- Carries two flat copper charging contacts on a robot's painted nylon rear cover and keeps them apart electrically.
- Datum: the point midway between the contacts, on the cover's face. That face is flat from 19 mm below to 22 mm above. Lamps leave 200 mm of width.
- Each contact is 60 × 24 × 4 mm, centred at x ±42 mm. Its M4 fixing screws pass at 18 mm either side of its centre, into the cover.
- A copper sleeve of 10 mm diameter runs back from each contact's centre and carries the current. No plastic may be clamped in that joint.
- The dock's contacts stand 40 mm proud and give 12 mm, pressing with 20 N each. A bumper projects 25 mm from the cover's face, and the dock must stay 10 mm clear of it.
- 29.2 V, 10 A; damp, dust, ammonia.
- 60 a year.

The part is an insulator and a spacer. Acetal takes up little water and keeps its shape, and a flat plate can be laser-cut without tooling.

The bumper sets the thickness. With the dock's springs fully pressed, its face stands 28 mm from the contacts. A plate of thickness t and a 4 mm contact give 28 + 4 + t − 25 mm of clearance, so t must be at least 3 mm. I take 5 mm, which leaves 12 mm.

The outline is 160 × 36 mm with 8 mm corners. It stays inside the flat band and shows a 6 mm rim above and below the copper and 8 mm at the ends. The contacts themselves are 24 mm apart.

Four 4.5 mm holes pass the fixing screws. The two sleeve holes are 11 mm, so each sleeve passes with 0.5 mm all round and the current joint clamps metal only.

The part in CadQuery (millimetres):

```python
"""Charging plate."""

import cadquery as cq

CLEARANCE = {3: 3.4, 4: 4.5, 5: 5.5, 6: 6.6, 8: 9}


def pair(x, y=0):
    return [(-x, y), (x, y)]


def about(centres, spots):
    return [(cx + x, cy + y) for cx, cy in centres for x, y in spots]


CONTACT_X = 42
CONTACT_PITCH = 36
CONTACT_BOLTS, TERMINALS = pair(CONTACT_PITCH / 2), pair(CONTACT_X)


CHARGE_PLATE_T = 5
TERMINAL_D = 10

plate = (
    cq.Workplane("XY")
    .box(160, 36, CHARGE_PLATE_T, centered=(True, True, False))
    .edges("|Z")
    .fillet(8)
    .faces(">Z")
    .workplane(origin=(0, 0, CHARGE_PLATE_T))
    .pushPoints(about(TERMINALS, CONTACT_BOLTS))
    .hole(CLEARANCE[4])
    .faces(">Z")
    .workplane(origin=(0, 0, CHARGE_PLATE_T))
    .pushPoints(TERMINALS)
    .hole(TERMINAL_D + 1)
)

result = plate
```
